Three push buttons and two vacuum gauges sit low on the front of a machine, where trolleys and knees pass. They must stand back behind the front panel. Design the recess that holds them.

The panel is 1.5 mm painted steel with an upright opening, 50 x 372 mm. From the opening's centre, the heights are:
- buttons at -137, -62 and +13 mm, each needing a 22.3 mm hole
- gauges at +88 and +163 mm, each snapping into a 30.2 mm square hole in thin sheet

All are on the vertical centreline. The tallest stands 10.5 mm proud of its seat, and the gauges' faces are 35 mm square. Up to 40 mm behind the panel is free for the recess, with room for contacts and wiring beyond. The only load is a thumb on a button. The recess is fixed to the panel for good before painting. Quantity: 120 a year.

A shallow tray folded from one sheet gives a seat for the controls and four side walls. I make it in 1.5 mm DC01, which suits the snap-in gauges and welds to the steel panel. The laser cuts all five openings in the flat, so their spacing doesn't depend on the folds.

The seat lies 25 mm behind the panel's front face. The tallest control then stays 14.5 mm inside.

The tray measures 58 x 380 mm outside, 4 mm more than the opening on every side. Its walls stand on the panel's rear face, with their inner faces 2.5 mm outside the opening's edge. The joint is therefore hidden from the front, and the weld can be made from behind. The relieved corners are hidden only from straight ahead: looking down into the recess from one side, one sees a slit of almost 3 mm in a lower corner. Beyond the bends, each wall must therefore run on by 1.5 mm at both ends, which narrows the slit to 0.7 mm. At 120 a year, folding needs no special tool, while a drawn tray would.

The model, in CadQuery:

```python
"""Switch well.

The origin is on the seat's rear face, behind the opening's centre; y points up and z into the machine.
STRIP_Z and STRIP_FIRST_Z are the heights of the opening's centre and of the lowest button over the floor.
"""

import cadquery as cq

SKIN = 1.5
STRIP_Z, STRIP_W, STRIP_H, STRIP_DEPTH = 367, 50, 372, 25
STRIP_FIRST_Z, STRIP_PITCH = 230, 75
BUTTON_HOLE = 22.3
BEND = 2 * SKIN
RELIEF = 0.5


def channel(width, length, leg, t=SKIN):
    """A sheet under z = 0 with its two edges along y folded down, the inside radius is t."""
    inside = (
        cq.Workplane("XY", origin=(0, 0, -t))
        .rect(width - 2 * t, length)
        .extrude(-leg)
        .edges("|Y and >Z")
        .fillet(t)
    )
    return (
        cq.Workplane("XY")
        .rect(width, length)
        .extrude(-leg)
        .edges("|Y and >Z")
        .fillet(2 * t)
        .cut(inside)
    )


def pan(width, height, leg, t=SKIN):
    """A rectangular sheet under z = 0 with all four edges folded, the ends of the folds relieved."""
    gap = 2 * (BEND + RELIEF)
    sides = channel(width, height - gap, leg, t)
    ends = channel(height, width - gap, leg, t).rotate((0, 0, 0), (0, 0, 1), 90)
    sheet = cq.Workplane("XY").rect(width - 2 * BEND, height - 2 * BEND).extrude(-t)
    return sheet.union(sides).union(ends)


STRIP_PLACES = [(0, STRIP_FIRST_Z + k * STRIP_PITCH - STRIP_Z) for k in range(5)]

openings = (
    cq.Workplane("XY", origin=(0, 0, 1))
    .pushPoints(STRIP_PLACES[3:])
    .rect(30.2, 30.2)
    .extrude(-4)
    .edges("|Z")
    .fillet(0.5)
)

result = (
    pan(STRIP_W + 8, STRIP_H + 8, STRIP_DEPTH)
    .cut(cq.Workplane("XY").pushPoints(STRIP_PLACES[:3]).circle(BUTTON_HOLE / 2).extrude(-SKIN))
    .cut(openings)
)
```
